A spinning lidar looks out over the top of a cleaning robot and needs a fixed guard. If the robot drives under a low shelf, the guard hits first, with up to 46 N sideways from the wheels. The robot weighs 4.1 kg and drives at up to 0.3 m/s.

Datum: lidar axis, heights from the floor, in mm.

- Lidar head: 58 in diameter, top at 98. Its beam is 7 high, centred at 87. It leaves through one window and returns through another, 8 to either side of the axis, and should see as much of the full circle as possible.
- Mounting deck: top at 80.8, with three 2.6 holes on radius 35, at 60°, 180° and 300°. Screws of 2.2 come up from below and stand 5.3 above the deck.
- The surrounding cover has its top at 83 and an 89 opening.
- Top of the guard: 115 at most.
- Household dust and splashes.
- Yearly need: 300,000.

The guard has to take knocks on thin feet, so I choose PC-ABS, which is tougher than plain ABS, and mould it in one piece.

It is a cap of 79 mm diameter with its top at 104 mm, 3.8 mm of air over the lidar's head and 5 mm to the cover's opening. Its skirt ends at 91 mm. That leaves a slot of 8 mm above the cover for the 7 mm beam.

Three feet stand on the deck's holes. Each is a 4.6 mm screw post braced by a radial blade about 3 mm thick. Nearly edge-on to the lidar, a foot crosses the line of each of the two windows for only about 8.3°. That disturbs some 17° of the circle for each foot, and 50° for all three. The blades begin at radius 30 mm, 1 mm clear of the head.

Each foot takes 46/3 = 15 N over 10 mm of free height. On a section modulus of about 12 mm³ that is some 13 MPa, low for this material.

That is the steady push. The robot also brings 4.1 × 0.3²/2 = 0.18 J into the first knock, whose peak can be several times 46 N and isn't covered by this sum. The first mouldings must be driven against a shelf's edge at full speed before the cap is released.

The top is closed. The robot has no microphones that would need sound holes there, and even three holes of 1.2 mm would let splashes in at the lidar.

CAD program (CadQuery, mm):

```python
"""Turret cap. The lidar's axis stands at x = 74, y = 0; z is the height from the floor, and +x is the robot's front."""

import math
import cadquery as cq

DRAFT, WALL = 0.6, 2.2
SMALL_PILOT = 1.75
DECK_Z = 80.8
TURRET_Z = 104
LIDAR = (74, 0)
TURRET_D = 79
TURRET_SLOT_Z = 91
TURRET_ANGLES = (60, 180, 300)
POST_R, POST_D = 35, 4.6


def taper(height, draft=DRAFT):
    return abs(height) * math.tan(math.radians(draft))


def hanging(x, z):
    """A workplane that faces down, at x from the lidar's axis and height z."""
    return cq.Workplane(cq.Plane(origin=(LIDAR[0] + x, LIDAR[1], z), xDir=(1, 0, 0), normal=(0, 0, -1)))


r, rim = TURRET_D / 2, TURRET_Z - 0.8
cap = (
    cq.Workplane("XZ", origin=(*LIDAR, 0))
    .polyline([
        (r, TURRET_SLOT_Z), (r - 0.25, rim), (32.5, rim), (31, TURRET_Z), (0, TURRET_Z),
        (0, TURRET_Z - WALL), (31, TURRET_Z - WALL), (32.5, rim - WALL),
        (r - WALL - 0.2, rim - WALL), (r - WALL, TURRET_SLOT_Z),
    ])
    .close()
    .revolve(360, (0, 0, 0), (0, 1, 0))
    .edges(cq.selectors.RadiusNthSelector(-2))  # the outer rim
    .fillet(1.2)
)

# blades brace the posts against knocks
blade_in, blade_out = 30, r - 0.6
blade = (
    hanging((blade_in + blade_out) / 2, TURRET_Z - WALL)
    .placeSketch(cq.Sketch().rect(blade_out - blade_in, 3.2).vertices().fillet(1))
    .extrude(TURRET_Z - WALL - DECK_Z, taper=DRAFT)
)

post_height = rim - WALL - DECK_Z
post = (
    hanging(POST_R, rim - WALL)
    .circle(POST_D / 2 + taper(post_height))
    .extrude(post_height, taper=DRAFT)
)

# Deep holes on tapered pins.
pilot = (
    cq.Workplane("XY", origin=(LIDAR[0] + POST_R, LIDAR[1], DECK_Z))
    .circle((SMALL_PILOT + taper(8)) / 2)
    .extrude(8 * SMALL_PILOT, taper=DRAFT)
)

braced_post = blade.union(post).cut(pilot)
for a in TURRET_ANGLES:
    cap = cap.union(braced_post.rotate((*LIDAR, 0), (*LIDAR, 1), a))

result = cap
```
